We need the seat that holds the drain valve on a transformer's oil tank. The tank wall is 6 mm S235 plate with a 24 mm hole, and your part sits on its outer face, concentric with the hole. The valve has an M22 x 1.5 shank, 15 mm long from its shoulder; the first 4 mm is an undercut. A flat seal, 34 mm outside and 22 mm inside, lies between shoulder and seat and is squeezed to 1.6 mm. The joint holds mineral oil at 0.35 bar for the life of the tank, outdoors, and takes the 5 N m with which the valve's plug is closed. We build 600 a year, one per tank.

The seat must be oil-tight on the wall for life, so I weld it on. S235 matches the plate and welds without trouble. The shape is a plain ring, turned from bar.

The outside is 35 mm. That backs the seal out to its 34 mm edge, and leaves a land 5.5 mm wide round the 24 mm hole, with the weld outside it. The wall beside the M22 thread is 6.5 mm thick.

Height is 12 mm. The valve's thread begins 4 - 1.6 = 2.4 mm inside the face, so 9.6 mm of it engages, ample for 5 N m. The shank's last 1.4 mm runs on into the hole in the wall, which clears it. A 0.5 mm lead-in starts the thread, and the outer edge has the same chamfer.

CAD program (OpenSCAD, mm):

```openscad
// Drain boss.

$fn = 96;

EDGE = 0.5;
DRAIN_BOSS_D = 35;
DRAIN_BOSS_H = 12;
DRAIN_BOSS_THREAD_D = 22;  // M22 x 1.5, female

// Outline points of a female thread from its root to its tip: crest, lead-in.
function threaded(d, root, tip) = [
    [d / 2, root],
    [d / 2, tip - EDGE],
    [d / 2 + EDGE, tip]
];

r = DRAIN_BOSS_D / 2;
h = DRAIN_BOSS_H;

rotate_extrude()
    polygon(concat(
        threaded(DRAIN_BOSS_THREAD_D, 0, h),
        [[r - EDGE, h], [r, h - EDGE], [r, 0]]
    ));
```
